The last joint of a robot wrist is turned by a small upright shaft that takes drive from a bevel wheel and passes it to a large gear. Measure along the shaft from the lower end of its bearing sleeve, up positive.

- Needle bearing at 0.2 to 10.2 mm, for a 10 mm shaft, without an inner ring.
- Ball bearing, 10 mm bore, at 28.5 to 33.5 mm.
- A shim, then the bevel wheel from 34 to 46 mm: 10 mm bore, keyway for a 3 × 3 × 10 key, and an M3 set screw opposite the key at 38 mm.
- Driven gear: 78 teeth, module 1, 20°, shifted -0.4, teeth from -13 to -3 mm, axes nominally 45 mm apart. Both gears' teeth are 0.03 mm thin, and the axes are closed to about 44.92 mm at assembly, which leaves 0.004 mm of play.
- A bearing face lies at -16 mm, and the housing round it, from 50 mm off the gear's axis, at -14.2 mm.
- Peak torque 4.6 N·m, reversing, up to 760 rpm, greased.
- 300 pieces a year.

The gear and its centres leave 2 × 45 - 78 = 12 teeth. They are cut straight on the shaft, because their root circle is only 10.3 mm and a separate pinion would have no wall over a 10 mm shaft. A +0.4 shift avoids undercut and balances the gear's -0.4.

The teeth run from -13.5 to -1.5 mm, past the gear's at both ends. Above them the shaft is 10.2 mm for 1 mm, below the root circle, so the hob can run out.

The pinion overhangs. The tooth force is 4.6 / 0.006 / cos 20° = 816 N, acting 13.2 mm from the needle bearing's middle: 110 MPa in the 10 mm shaft.

The needles run on the shaft itself, so it needs a hard surface: 16MnCr5, case-hardened, then the journal ground. The tooth flanks are honed after hardening, which would else distort them by more than the play in the mesh. A closed keyseat carries the bevel wheel's torque, and a milled flat opposite gives the set screw a seat and holds the wheel's height.

The part in CadQuery (millimetres):

```python
"""J6 pinion shaft, the last joint's. z points up from the wrist's centre; the lower end of the bearing sleeve, the brief's zero, lies at z = -54."""

import math
import cadquery as cq

LEAD_IN = 0.5

J6_KEY = (3, 10, 1.8, 1.4)  # DIN 6885: width, length, depth in the shaft and in the hub
TOOTH_THINNING = 0.03
J6_MODULE, J6_TEETH, J6_SHIFT = 1, 12, 0.4
J6_SPAN = (-67.5, -55.5)  # the teeth run from z to z
J6_TIP_D = J6_MODULE * (J6_TEETH + 2 + 2 * J6_SHIFT)
SLEEVE_Z = (-54, -20.5)
NEEDLE_BEARING_BORE = 10  # shaft diameter, inside the needles
J6_SHAFT_TOP, J6_FLAT = -8, (4.5, -19, -13)  # the flat for the bevel wheel's set screw, opposite its key: from the axis, z, z
J6_KEY_Z = -14
J6_BLANK_D = NEEDLE_BEARING_BORE + 0.2


def polar(r, angle):
    return r * math.cos(angle), r * math.sin(angle)


def flank(module, teeth, shift, backlash, addendum=1):
    """One involute flank from root to tip, as (radius, angle from the tooth's middle)."""
    alpha, r = math.radians(20), module * teeth / 2
    base, root, tip = r * math.cos(alpha), r + module * (shift - 1.25), r + module * (shift + addendum)
    half = (module * (math.pi / 2 + 2 * shift * math.tan(alpha)) - backlash) / (2 * r) + math.tan(alpha) - alpha
    points = [(root, half)]
    for k in range(4):
        q = base + (tip - base) * (k / 3) ** 1.3
        a = math.acos(min(base / q, 1))
        points.append((q, half - math.tan(a) + a))
    return points


# Turned blank
shaft_foot = SLEEVE_Z[0] - 0.5
shaft = (
    cq.Workplane("XY", origin=(0, 0, J6_SPAN[0]))
    .circle(J6_TIP_D / 2)
    .extrude(J6_SPAN[1] - J6_SPAN[0])
    .faces("<Z").edges().chamfer(LEAD_IN)
)
collar = (
    cq.Workplane("XY", origin=(0, 0, J6_SPAN[1]))
    .circle(J6_BLANK_D / 2)
    .extrude(shaft_foot - J6_SPAN[1])
)
journal = (
    cq.Workplane("XY", origin=(0, 0, shaft_foot))
    .circle(NEEDLE_BEARING_BORE / 2)
    .extrude(J6_SHAFT_TOP - shaft_foot)
    .faces(">Z").edges().chamfer(LEAD_IN)
)
shaft = shaft.union(collar).union(journal)

# Set screw's flat
flat = (
    cq.Workplane("XY", origin=(-J6_FLAT[0], 0, J6_FLAT[1]))
    .rect(2 * (10 - J6_FLAT[0]), 20)
    .extrude(J6_FLAT[2] - J6_FLAT[1])
    .intersect(
        cq.Workplane("XY")
        .box(10 - J6_FLAT[0], 20, J6_FLAT[2] - J6_FLAT[1])
        .translate((-(10 + J6_FLAT[0]) / 2, 0, (J6_FLAT[1] + J6_FLAT[2]) / 2))
    )
)
shaft = shaft.cut(flat)

# A closed seat toward +x
keyseat = (
    cq.Workplane("YZ", origin=(NEEDLE_BEARING_BORE / 2 - J6_KEY[2], 0, J6_KEY_Z))
    .slot2D(J6_KEY[1], J6_KEY[0], 90)
    .extrude(J6_KEY[0])
)
shaft = shaft.cut(keyseat)

# The gaps of the spur gear; a tooth stands on +x
side, step = flank(J6_MODULE, J6_TEETH, J6_SHIFT, TOOTH_THINNING), math.tau / J6_TEETH
left = [polar(q, a) for q, a in side]
right = [polar(q, step - a) for q, a in side]
gap = (
    cq.Workplane("XY", origin=(0, 0, J6_SPAN[0]))
    .moveTo(*left[0])
    .lineTo(*left[1])
    .spline(left[2:], includeCurrent=True)
    .lineTo(*polar(J6_TIP_D / 2 + J6_MODULE, step / 2))
    .lineTo(*right[-1])
    .spline(right[-2:0:-1], includeCurrent=True)
    .lineTo(*right[0])
    .close()
    .extrude(J6_SPAN[1] - J6_SPAN[0])
)
for k in range(J6_TEETH):
    shaft = shaft.cut(gap.rotate((0, 0, 0), (0, 0, 1), k * 360 / J6_TEETH))

result = shaft
```
